- Supports a cable duct near its open end. Further along, the duct rests on a tray floor 2 mm thick; here there is only the bed's floor sheet, so a gap of 2 is left.
- Datum: middle of the screw row, across the duct.
- Three M6 screws pass down through duct and floor at x −40, 0 and +40. The middle one also holds an earth lead.
- Duct: galvanised, floor 1.2 thick, 132 wide. Nothing should show beside it.
- The floor sheet ends 19 behind the screw row.
- Load: the clamping force of the screws only. Indoors.
- One per machine, 40 a year.

Without a packing, the three screws would pull the duct's 1.2 mm floor down into the gap. The packing must therefore be 2 thick and lie right under the screws. Three loose washers would do the same, but one strip can't be lost or forgotten singly.

It is laser cut from 2 mm galvanised sheet. That needs no paint, which would add to the thickness, and it suits the duct above.

At 110 x 30 it reaches 15 past the outer screws and stays 11 inside the duct's edges, out of sight. Backward it reaches 15 from the screw row, so it ends 4 before the edge of the floor sheet. The three holes are 6.6, and the corners are rounded by 2.

The model, in FreeCAD:

```python
"""Duct shim."""

import FreeCAD as App
import Part
from FreeCAD import Vector

DUCT_SCREW = 40
TRAY_T = 2
SHIM_W = 110
SHIM_L = 30
CLEAR = {4: 4.5, 5: 5.5, 6: 6.6, 8: 9, 10: 11, 12: 13.5, 16: 17.5}
SIDES = (1, -1)


def holes(shape, d, points, start, end):
    """Cut cylinders from start to end along z; points give x and y."""
    tools = [Part.makeCylinder(d / 2, end - start, Vector(x, y, start)) for x, y in points]
    return shape.cut(tools)


def plate(w, l, r, t):
    box = Part.makeBox(w, l, t, Vector(-w / 2, -l / 2, 0))
    corners = [e for e in box.Edges if e.BoundBox.ZLength > t / 2]
    return box.makeFillet(r, corners)


def pair(x, rows, middle=0):
    return [(middle + s * x, y) for y in rows for s in SIDES]


O = [(0, 0)]

shim = plate(SHIM_W, SHIM_L, 2, TRAY_T)
shim = holes(shim, CLEAR[6], pair(DUCT_SCREW, [0]) + O, 0, TRAY_T)

result = shim
Part.show(result)
```
